- Keeps moving air off vials on a 0.01 mg balance inside a ventilated cabinet.
- Datum: the weighing pan's axis and the top of the balance's steel housing.
- Housing: has a fixed round boss, 55.4 mm in diameter and 3 mm high.
- Pan: 40 mm in diameter, 6 to 16 mm above the housing. It must never be touched.
- Vials: five, with their tops 40 mm above the housing.
- Gripper: its fingers come in from above and reach 24 mm from the axis.
- Static charge nearby would disturb the reading.
- Staff take the shield off by hand to wipe up powder.
- Annual need: 40.

A plain ring of stock tube is enough: 304 stainless, 60 mm outside with a 2 mm wall, sawn to 42 mm, tumbled and passivated.

The 56 mm bore drops over the housing's boss with 0.3 mm of play a side. The boss centres it and nothing fastens it, so it lifts off for cleaning. Inside, 8 mm stays free round the pan and 4 mm outside the gripper's fingers.

At 42 mm high it ends 2 mm above the vials. They stand fully in its shelter, while the open top lets gripper and powder in.

Steel matters here. It rests on the steel housing and drains its charge there, whereas a clear plastic tube could charge up and pull on the vials.

CAD program (FreeCAD, mm):

```python
"""Draught shield."""

import FreeCAD as App
import Part
from FreeCAD import Vector

SHIELD_D, SHIELD_T, SHIELD_H = 60, 2, 42


def make_draught_shield():
    shield = Part.makeCylinder(SHIELD_D / 2, SHIELD_H)
    bore = Part.makeCylinder(SHIELD_D / 2 - SHIELD_T, SHIELD_H)
    return shield.cut(bore)


result = make_draught_shield()
Part.show(result)
```
